The floor beams of a welding cell meet at right angles, and cables run on from one into the next. This part joins a beam's end to the side of its neighbour.

- Beam end: hollow section 100 wide and 120 high, wall 6 or 8 mm. The part stays on it for good.
- Neighbour: an upright steel wall with two M8 threads, 70 mm to each side of the beam's centre and level with it. At four joints in six a 50 mm cable hole lies on the centre; at the other two the wall is closed there.
- The joint must come apart with a hex key from the beam's side.
- Load: a frame of up to 280 kg is dragged into line over concrete, about 1.1 kN. Afterwards both sides are anchored.
- Dry hall, some grinding dust.
- 300 a year.

The part has to be welded to one beam and screwed to the other, so it is a flat S235 plate, laser-cut with its cable hole; the screw holes are drilled in a jig.

It measures 180 × 110 × 12 mm. The width carries the two 9 mm holes at ±70 mm out past the 100 mm beam. An M8 cap head then sits 70 − 6.5 − 50 = 13.5 mm clear of the beam's side, which leaves room for the weld and the key. The height is 10 mm less than the beam's, so the weld at top and bottom lies in a 5 mm step.

Pulling with 1.1 kN puts 550 N on each screw, 20 mm outside the beam. That is 11 N m on a 110 × 12 section, or about 4 MPa. Where the neighbour has a cable hole, the 50 mm centre hole matches it to within the screws' play of 0.5 mm. Square rims can cut the cables that are drawn over them, so both are rounded to 1 mm before the plate is welded on. The rim of the neighbour's hole can stand 0.5 mm proud of this one and cut them too; its designer is asked to round both rims of that hole to 1 mm as well.

The model, in CadQuery:

```python
"""Splice plate."""

import cadquery as cq

CLEAR = {3: 3.4, 4: 4.5, 5: 5.5, 6: 6.6, 8: 9, 10: 11, 12: 13.5, 16: 17.5}  # ISO 273, medium
PLATE = 12
SPLICE, SPLICE_BOLT, SPLICE_BOLTS = (180, 110), 8, [(-70, 0), (70, 0)]
BEAM_WAY = 50
WAY_ROUND = 1  # on both rims of the cable hole, before welding

splice = (
    cq.Workplane("XY")
    .box(*SPLICE, PLATE, centered=(True, True, False))
    .edges("|Z")
    .fillet(6)
    .faces(">Z")
    .workplane()
    .pushPoints(SPLICE_BOLTS)
    .hole(CLEAR[SPLICE_BOLT])
    .faces(">Z")
    .workplane()
    .hole(BEAM_WAY)
    .edges(cq.selectors.RadiusNthSelector(-1))  # the cable hole is the widest circle
    .fillet(WAY_ROUND)
)

result = splice
```
